We need the piece that closes the back of a servo motor's housing, holds the rear bearing and carries the encoder. The housing's rear face is z = 0, rearward positive; angles are from horizontal, anticlockwise as seen from behind.

- Outline as the housing's: 80 mm square, with a 51 mm flat on each side and corner channels, rounded 7 mm, that clear the motor's M6 mounting screws and their 12 mm washers on a 90 mm circle at 45°.
- Housing bore 74.5 H6. A rear cover starts at z = 5.5, bore 69 H8. Both joints face coolant.
- Bearing 15 x 35 x 11, from z = -10.2. Its outer ring must slide but not creep round. A 34.6 mm wave washer, 1.7 mm high, pushes it forward with 180 N. Side load 155 N.
- On an 81 mm circle: four M4 tie screws at -31° and every 90°, heads at z = 5.5 on 7 x 1.2 mm lock washers; four M3 cover screws at 31° and every 90°.
- Encoder spring: two M3 screws 27 mm from the axis, at -9° and 171°, seated at z = 8.5.
- A 12 mm shaft neck passes through.
- A winding socket ahead comes within 23.5 mm of the axis.
- Yearly need: 30,000.

The bearing has to sit well forward of a thin plate, so the shield is a 5.5 mm slab with a boss reaching 11 mm into the motor. Beside the winding socket the boss is at most 21 mm in radius, so it passes inside.

It is die-cast in A380. Seat and spigots are turned: the seat and the front spigot set how true the rotor runs, and both spigots must seal.

The seat is 35.02 mm, so the outer ring slides. A groove in it takes a 1.5 mm O-ring that grips the ring against creep. The wave washer rests on a 3 mm web at z = 2.5, which gives it its 1.7 mm.

A 4.5 mm spigot on each side, each with an O-ring groove, centres the shield in the housing and the cover on the shield. The tie screws' washers sink into 7.4 mm recesses, 1.2 mm deep. Two cast posts, 3 mm high, lift the encoder spring to its plane and give its screws 6 mm of thread with the web.

The model, in CadQuery:

```python
"""Rear shield."""

import math
import cadquery as cq

FRAME = 80
ARM_WIDTH = 51  # the flat of each side, between the corner channels
ARM_R, CHANNEL_R = 2.5, 7  # the round floor of a channel clears an ISO 7089 washer on the M6 mounting screw
SCREW_CIRCLE, SCREW_ANGLE = 81, 31  # tie screws and cover screws alternate on it
STOCK = 0.5  # on cast faces that are machined
DRAFT = 1.5
LEAD = 0.5  # lead-in chamfers
SPIGOT_PLAY = 0.02  # g6
SPIGOT_LENGTH = 4.5
CORD_ROOM = 1.2
CORD_GROOVE_AT, CORD_GROOVE_WIDTH = 1.2, 2
PLATE_THICK = 8
STEP_THICK = 2.5
HOUSING_AT, HOUSING_LENGTH = PLATE_THICK + STEP_THICK, 87.5
REAR_BORE = 74.5
TIE_HOLE = 4.5
SHIELD_AT, SHIELD_THICK, SHIELD_WEB = HOUSING_AT + HOUSING_LENGTH, 5.5, 3
REAR_BEARING = (15, 35, 11)  # 6202
CREEP_RING_AT = SHIELD_AT - 8  # an O-ring in the seat keeps the sliding outer ring from creeping
WAVE_SEAT = SHIELD_THICK - SHIELD_WEB
REAR_BOSS_HIGH, SHIELD_HOLE = 11, 18
POST_RADIUS, POST_D, POST_HIGH = 27, 7, 3  # two carry the encoder's leaf spring
TIE_RECESS_D, TIE_WASHER = 7.4, (4.1, 7, 1.2)  # DIN 7980
COVER_BORE = 69
ENCODER_TURN = -9  # the posts' angle from horizontal, which the encoder's phasing to the motor sets

# polar arrays: radius, first angle, full turn, count
COVER_SCREWS = (SCREW_CIRCLE / 2, SCREW_ANGLE, 360, 4)
TIE_SCREWS = (SCREW_CIRCLE / 2, -SCREW_ANGLE, 360, 4)
POSTS = (POST_RADIUS, ENCODER_TURN, 360, 2)


def turned(*corners):
    """A round shape from its half section (r, z)."""
    return cq.Workplane("XZ").polyline(corners).close().revolve(360, (0, 0, 0), (0, 1, 0))


def spigot(bore, root, way):
    """(r, z) of a spigot with its O-ring groove, from the face at root to its end; way is +1 or -1 along z."""
    r, floor = (bore - SPIGOT_PLAY) / 2, bore / 2 - CORD_ROOM
    near, far = CORD_GROOVE_AT, CORD_GROOVE_AT + CORD_GROOVE_WIDTH
    steps = [(r, 0), (r, near), (floor, near), (floor, far), (r, far), (r, SPIGOT_LENGTH - LEAD), (r - LEAD, SPIGOT_LENGTH)]
    return [(x, root + way * z) for x, z in steps]


def spigot_cut(bore, root, way):
    """What the lathe takes off round a spigot, with the face beside it."""
    steps = spigot(bore, root, way)
    end = root + way * (SPIGOT_LENGTH + 1)
    return turned((FRAME, root), *steps, (steps[-1][0] - 1, end), (FRAME, end))


def frame_slab(z, thick, draft):
    f, a = FRAME / 2, ARM_WIDTH / 2
    corners = [(f, -a), (f, a), (a, a), (a, f), (-a, f), (-a, a), (-f, a), (-f, -a), (-a, -a), (-a, -f), (a, -f), (a, -a)]
    section = (
        cq.Sketch()
        .polygon([*corners, corners[0]])
        .vertices(">X or <X or >Y or <Y")
        .fillet(ARM_R)
        .reset()
        .vertices(cq.selectors.BoxSelector((-a - 1, -a - 1, -1), (a + 1, a + 1, 1)))
        .fillet(CHANNEL_R)
        .reset()
    )
    return cq.Workplane("XY", origin=(0, 0, z)).placeSketch(section).extrude(thick, taper=draft)


def shield_casting():
    front, rear, boss = -SPIGOT_LENGTH, SHIELD_THICK + SPIGOT_LENGTH, -REAR_BOSS_HIGH
    rear_recess = turned((0, rear + 1), (0, SHIELD_THICK), (31.2, SHIELD_THICK), (31.7, rear + 1)).faces("<Z").edges().fillet(1)
    front_recess = turned((21, front), (21.43, WAVE_SEAT), (33.7, WAVE_SEAT), (34.3, front)).faces(">Z").edges().fillet(1.5)
    posts = (
        cq.Workplane("XY", origin=(0, 0, SHIELD_THICK))
        .polarArray(*POSTS)
        .circle(POST_D / 2)
        .extrude(POST_HIGH, taper=math.degrees(math.atan2(0.25, POST_HIGH)))
    )
    return (
        frame_slab(-STOCK, SHIELD_THICK + 2 * STOCK, DRAFT)
        .union(turned((0, front), (37.6, front), (37.8, 0), (35.1, SHIELD_THICK), (34.9, rear), (0, rear)))
        .cut(rear_recess)
        .union(turned((0, boss), (20.6, boss), (21, front), (0, front)))
        .cut(front_recess)
        .cut(turned((0, boss), (17.2, boss), (16.6, WAVE_SEAT - STOCK), (SHIELD_HOLE / 2, WAVE_SEAT - STOCK), (SHIELD_HOLE / 2 + 0.35, SHIELD_THICK), (0, SHIELD_THICK)))
        .union(posts)
    )


def shield_bore():
    r = REAR_BEARING[1] / 2 + 0.01  # G6: the outer ring slides
    return [(r + LEAD, -REAR_BOSS_HIGH), (r, LEAD - REAR_BOSS_HIGH), (r, WAVE_SEAT)]


creep_groove = (
    cq.Workplane("XY", origin=(0, 0, CREEP_RING_AT - SHIELD_AT))
    .circle(REAR_BEARING[1] / 2 + CORD_ROOM)
    .extrude(CORD_GROOVE_WIDTH / 2, both=True)
)

shield = (
    shield_casting()
    .cut(spigot_cut(REAR_BORE, 0, -1))
    .cut(spigot_cut(COVER_BORE, SHIELD_THICK, 1))
    .cut(turned((0, -REAR_BOSS_HIGH), *shield_bore(), (0, WAVE_SEAT)))
    .cut(creep_groove)
    .copyWorkplane(cq.Workplane("XY", origin=(0, 0, SHIELD_THICK)))
    .polarArray(*TIE_SCREWS)
    .cboreHole(TIE_HOLE, TIE_RECESS_D, TIE_WASHER[2])
)
for screws in (COVER_SCREWS, POSTS):
    shield = (
        shield.copyWorkplane(cq.Workplane("XY", origin=(0, 0, SHIELD_THICK + POST_HIGH)))
        .polarArray(*screws)
        .hole(3)  # M3
    )

result = shield
```
